- Joins the lugs of a grapple shell to its ribs, beside the shell's cross tube.
- Datum: the tube's axis, measured along the plate and square to it. The tube is 114.3 mm across.
- The lugs stand on the plate's upper face, 38 mm above the axis; their feet reach 95 mm out.
- Below are eight ribs, 19.05 mm thick at 85.4 mm pitch, centred on the shell. From 140 mm out they rise flush with the plate.
- The shell's side plates are 749.2 mm apart inside. They and the ribs are of 450 HB wear steel, which must be warmed to 150 °C for welding.
- Soil must leave through the 66.3 mm slots between ribs.
- Load: lugs pass up to 82 kN m to the shell, through tube and plate together.
- Rubble, mud, rain; repairs by welding on site.
- Needed: 300 a year.

Lug feet need solid plate under them, while the slots between the ribs should stay as open as possible. That gives a scalloped strip, cut by laser from 15.88 mm S355, which welds readily. The ribs and side plates are of wear steel, though, so a site welder must warm the seams to them to 150 °C first, or they may crack.

It is 749.2 mm long, to fill the space between the side plates, and 87.3 mm wide. The inner edge is cut square and touches the tube at its lower corner. The tube curves away above it and leaves a vee about 10 mm wide for the weld.

The outer edge has seven half-round notches, each as wide as a slot, so they run smoothly into the ribs' flanks. They reach in to 107 mm from the tube's axis, and the lug feet end at 95 mm, on solid plate. The two end notches are narrower, 54.3 mm, and leave a 12 mm finger along each side plate for its weld.

The model, in CadQuery:

```python
"""Back plate. x runs along the tube, and y outward from the tube's axis; z = 0 is the lower face, 22.12 mm above that axis."""

import math
import cadquery as cq

T16 = 15.88
T19 = 19.05
T25 = 25.4
SHELL_WIDTH = 800
TUBE_D = 114.3
BACK_LEVEL = 38
BACK_END = 140
RIBS = 8
RIB_PITCH = (SHELL_WIDTH - 2 * T25 + T19) / (RIBS + 1)
SIDE_FINGER = 12  # of the back plate, along each side plate
INSIDE_WIDTH = SHELL_WIDTH - 2 * T25
SLOT_YS = [(k - RIBS / 2) * RIB_PITCH for k in range(RIBS + 1)]
BACK_FROM = math.sqrt((TUBE_D / 2) ** 2 - (BACK_LEVEL - T16) ** 2)

slot = RIB_PITCH - T19
rib_slots = (  # the round ends of the slots between the ribs
    cq.Workplane("XY")
    .pushPoints([(x, BACK_END) for x in SLOT_YS[1:-1]])
    .circle(slot / 2)
    .extrude(T16)
)
side_slots = (
    cq.Workplane("XY")
    .pushPoints([(side * (SLOT_YS[-1] - SIDE_FINGER / 2), BACK_END) for side in (-1, 1)])
    .circle((slot - SIDE_FINGER) / 2)
    .extrude(T16)
)
plate = (
    cq.Workplane("XY", origin=(0, BACK_FROM, 0))
    .box(INSIDE_WIDTH, BACK_END - BACK_FROM, T16, centered=(True, False, False))
    .cut(rib_slots)
    .cut(side_slots)
)

result = plate
```
